A servo turns the drive wheel of a pallet truck through this pinion, which meshes with a spur gear of 108 teeth, module 2, 20° pressure angle, at 128 mm between centres. Take the lower face of the gear's teeth as z = 0; they reach up to z = 15. The servo's 16 mm shaft comes down from above, with a 20 mm shoulder at z = 32, a circlip just below z = 0 and a 5 × 5 × 25 key centred at z = 16. The pinion passes 21 Nm in normal work and 64 Nm at peak, at up to 75 rpm and in both directions. It runs open and greased above a dusty floor. One goes into each of 200 trucks a year.

The centre distance and module leave 2 × 128 / 2 − 108 = 20 teeth. They are 17 mm wide, so they still cover the gear's 15 mm if it sits up to 2 mm higher.

At peak, 64 Nm on a 20 mm pitch radius is 3,200 N, and the tooth root sees about 3,200 / (15 × 2 × 0.32) = 333 MPa, reversing. So the steel is 16MnCr5, case hardened for the open, dusty mesh, with the bore ground afterwards.

The 25 mm key is longer than the teeth are wide. A hub therefore carries the bore on to 32 mm, which also fills the seat between shoulder and circlip. Its 30 mm diameter lies inside the 35 mm root circle, so the hob runs out over it, and leaves 4.7 mm of steel above the keyway. The keyway is broached.

CAD program (CadQuery, mm):

```python
"""Steering pinion."""

import math
import cadquery as cq

BACKLASH = 0.08
KEYS = {12: (4, 4, 2.5, 1.8), 14: (5, 5, 3, 2.3), 16: (5, 5, 3, 2.3), 18: (6, 6, 3.5, 2.8), 25: (8, 7, 4, 3.3), 26: (8, 7, 4, 3.3)}  # DIN 6885: width, height, depth in shaft and hub
STEER_MODULE = 2
STEER_PINION_TEETH = 20
STEER_W = 15
STEER_SHAFT = 16
STEER_PINION_L = 32


def polar(r, angle):
    return r * math.cos(math.radians(angle)), r * math.sin(math.radians(angle))


def gear_teeth(module, teeth):
    """Involute teeth of 20 degrees, one of them on +x."""
    pitch, pressure = module * teeth / 2, math.radians(20)
    base, tip, root = pitch * math.cos(pressure), pitch + module, pitch - 1.25 * module
    involute = lambda r: math.tan(math.acos(base / r)) - math.acos(base / r)
    half = lambda r: math.degrees((math.pi * module / 2 - BACKLASH) / 2 / pitch + involute(pitch) - involute(max(r, base)))
    low = max(base, root)
    middle = (low + tip) / 2 - 0.1 * module
    step = 360 / teeth
    profile = cq.Workplane("XY").moveTo(*polar(root, -half(root)))
    for k in range(teeth):
        at = 360 * k / teeth
        point = lambda r, side: polar(r, at + side * half(r))
        if root < base:
            profile = profile.lineTo(*point(low, -1))
        profile = (
            profile.threePointArc(point(middle, -1), point(tip, -1))
            .threePointArc(polar(tip, at), point(tip, 1))
            .threePointArc(point(middle, 1), point(low, 1))
        )
        if root < base:
            profile = profile.lineTo(*point(root, 1))
        profile = profile.threePointArc(polar(root, at + step / 2), polar(root, at + step - half(root)))
    return profile.close()


module = STEER_MODULE
teeth = STEER_PINION_TEETH
width = STEER_W + 2
bore = STEER_SHAFT
hub_diameter, length = 30, STEER_PINION_L

hub = cq.Workplane("XY").circle(hub_diameter / 2).extrude(length).faces(">Z").edges().chamfer(0.5)

shaft_hole = (
    cq.Workplane("XZ")
    .polyline([
        (0, 0),
        ((bore + 1) / 2, 0),
        (bore / 2, 0.5),
        (bore / 2, length - 0.5),
        ((bore + 1) / 2, length),
        (0, length),
    ])
    .close()
    .revolve(360, (0, 0, 0), (0, 1, 0))
)

key_width, _, _, key_depth = KEYS[bore]
keyway = cq.Workplane("XY").box(bore / 2 + key_depth, key_width, length, centered=(False, True, False))

result = gear_teeth(module, teeth).extrude(width).union(hub).cut(shaft_hole).cut(keyway)
```
